When a pool robot is lifted out, its water must run off through the floor. While it cleans, the same openings must stay shut, or the pump would draw dirty water past the filters. Two such valves are needed in each robot, 40,000 a year.

Datum: the middle one of three holes in the floor's underside; x to the rear, in mm.
- The holes are 4 across and 34 apart, in a row across the robot. The floor is 3.5 thick.
- Eight slots, 18 x 6, lie from x = 8 to 26 and reach 38 to each side.
- The flat underside is free from x = -13 to 31.5.
- Above the floor, 12.5 is free under the filter; with the filters lifted out, a hand reaches the holes.
- The pump holds up to 0.05 bar of suction above the floor.
- It must open under the water's own weight, and be replaceable without tools.
- Chlorine, salt, water to 35 °C.

Suction and gravity can work this valve by themselves: a soft sheet under the floor is sucked against the slots and falls open when the pump stops. EPDM stays supple in chlorinated water. Sheet and fixings are pressed as one piece.

The sheet is 36 x 92 mm. It overlaps the slots by 5 mm at the free edge and 8 mm at the ends, so it still seals if it sits a little askew. It is 1.5 mm thick, thin enough to hang down. Across a slot only 6 mm wide, 0.05 bar can't pull it through.

Three plugs along the front edge are pulled through the floor's holes. Their 3.9 mm necks are as long as the floor is thick, and a 5.2 mm bead holds behind it. Tapered tips lead them in. A tip that ended 7 mm above the sheet would be too short to pull: when a bead meets its hole, such a tip is only 1.7 mm into the 3.5 mm floor. So each tip runs on as a tail, 3 mm thick, to 15 mm above the sheet. That gives the fingers about 6 mm to grip, and still clears the filter by 1 mm. The rubber gives enough for the beads to leave a plain mould, and for the owner to pull an old flap out by hand.

The model, in FreeCAD:

```python
"""Drain flap. It hangs on three plugs that are pulled through the floor. z = 0 lies on the floor's underside, z up; x = y = 0 is the sheet's middle, 13 behind the floor's middle hole."""

import FreeCAD as App
import Part
from FreeCAD import Vector

TUB_WALL = 3.5
DRAIN_SIZE = (36, 92)
DRAIN_PLUG_PITCH = 34
RUBBER_PLUG_D = 4
TAIL_D, TAIL_TOP = 3, 15  # for the fingers; the filter lies at z = 16


def block(a, b, z0, z1, r):
    """A block along z, from z0 to z1, a by b with corners r."""
    box = Part.makeBox(a, b, abs(z1 - z0), Vector(-a / 2, -b / 2, min(z0, z1)))
    return box.makeFillet(r, [e for e in box.Edges if e.BoundBox.ZLength > abs(z1 - z0) / 2])


def drain_plugs():
    return [Vector(-DRAIN_SIZE[0] / 2 + 5, k * DRAIN_PLUG_PITCH, 0) for k in (-1, 0, 1)]


def rubber_plug():
    """It is pulled through the floor by its tail; z = 0 lies on the floor's underside."""
    r = RUBBER_PLUG_D / 2
    neck = Part.makeCylinder(r - 0.05, TUB_WALL)
    rim = Part.makeCylinder(r + 0.6, 0.6, Vector(0, 0, TUB_WALL))
    cone = Part.makeCone(r + 0.6, TAIL_D / 2, 2.2, Vector(0, 0, TUB_WALL + 0.6))
    tail = Part.makeCylinder(TAIL_D / 2, TAIL_TOP - TUB_WALL - 2.8, Vector(0, 0, TUB_WALL + 2.8))
    return neck.multiFuse([rim, cone, tail]).removeSplitter()


flap = block(*DRAIN_SIZE, 0, -1.5, r=4)
flap = flap.multiFuse([rubber_plug().translated(p) for p in drain_plugs()]).removeSplitter()

result = flap
Part.show(result)
```
